- Kneads up to 53 kg of dough in a turning bowl; it spins clockwise seen from above at up to 200 rpm and should press the dough down.
- Datum: its own vertical axis, and the underside of the flange disc that carries it.
- The flange has a 29.44 mm bore from 24 mm below the datum to 14 mm above it. Over that is a recess 44 mm across and 4 mm deep; a spigot fills its upper 3 mm.
- The bowl's wall comes within 86 mm of the axis. Its floor is 367 mm below the datum, with a 60 mm inside corner. Pass both with 3 to 8 mm to spare.
- A fixed bar stands 97 mm from the axis, on the side away from the wall.
- Loads: 150 N m, and 800 N sideways at 249 mm below the datum, reversing every turn.
- Food contact, wiped in place; 500 a year.

Clockwise rotation and dough pressed down call for a left-hand spiral. I bend it hot on a form from 30 mm stainless 304 bar, about 670 mm long, in eight bends. None is tighter than 45 mm, 1.5 times the bar. The coil reaches some 80 mm from the axis and so passes the wall by about 5 mm.

The load turns over with each revolution, so the joint must not have a weld where the bar bends most. The top 38 mm is ground to 29.5 mm and shrunk into the flange, 0.06 mm tight. The only weld is at the upper end, where a 4 mm chamfer makes its groove. At the mouth of the bore the stress is 800 × 225 / 2,520 = 71 MPa, about 143 with a notch factor of 2.

A straight of 25 mm below the datum leads into the first bend, and the toe ends in a 50 mm straight. The hook is polished after welding.

The model, in CadQuery:

```python
"""Hook."""

import math

import cadquery as cq

HOOK_D = 30
HOOK_STUB = 25
HOOK_SOCKET = 14
HOOK_TOE = 50
HOOK_CHAMFER = 4
HOOK_SHANK = 29.5  # ground after forming
HOOK_BENDS = [(186, 45, 68), (-137, 45, 111), (-58, 95, 40), *[(-26, 95, 40)] * 4, (-28, 48, 130)]
BOSS_D = 40
BOSS_H = 24


def turned(u, v, angle):
    """The unit vector u, turned by an angle towards v, which is square to it."""
    a = math.radians(angle)
    return u * math.cos(a) + v * math.sin(a)


def hook_path():
    end = cq.Vector(0, 0, -HOOK_STUB)
    along, toward = cq.Vector(0, 0, -1), cq.Vector(1, 0, 0)
    edges = [cq.Edge.makeLine(cq.Vector(0, 0, HOOK_SOCKET), end)]
    for turn, radius, angle in HOOK_BENDS:
        toward = turned(toward, along.cross(toward), turn)
        centre = end + toward * radius
        middle, last = [centre - turned(toward, along * -1, a) * radius for a in (angle / 2, angle)]
        edges.append(cq.Edge.makeThreePointArc(end, middle, last))
        end = last
        along, toward = turned(along, toward, angle), turned(toward, along * -1, angle)
    edges.append(cq.Edge.makeLine(end, end + along * HOOK_TOE))
    return cq.Wire.assembleEdges(edges)


def make_ring(inside, outside, height):
    """A plain ring standing on z = 0; cut from the bar, it leaves the ground shank."""
    return cq.Workplane("XY").circle(outside / 2).circle(inside / 2).extrude(height)


result = (
    cq.Workplane("XY", origin=(0, 0, HOOK_SOCKET))
    .circle(HOOK_D / 2)
    .sweep(hook_path(), transition="transformed")
    .faces("%PLANE")
    .edges()
    .chamfer(HOOK_CHAMFER)
    .cut(make_ring(HOOK_SHANK, BOSS_D, BOSS_H + HOOK_SOCKET).translate((0, 0, -BOSS_H)))
)
```
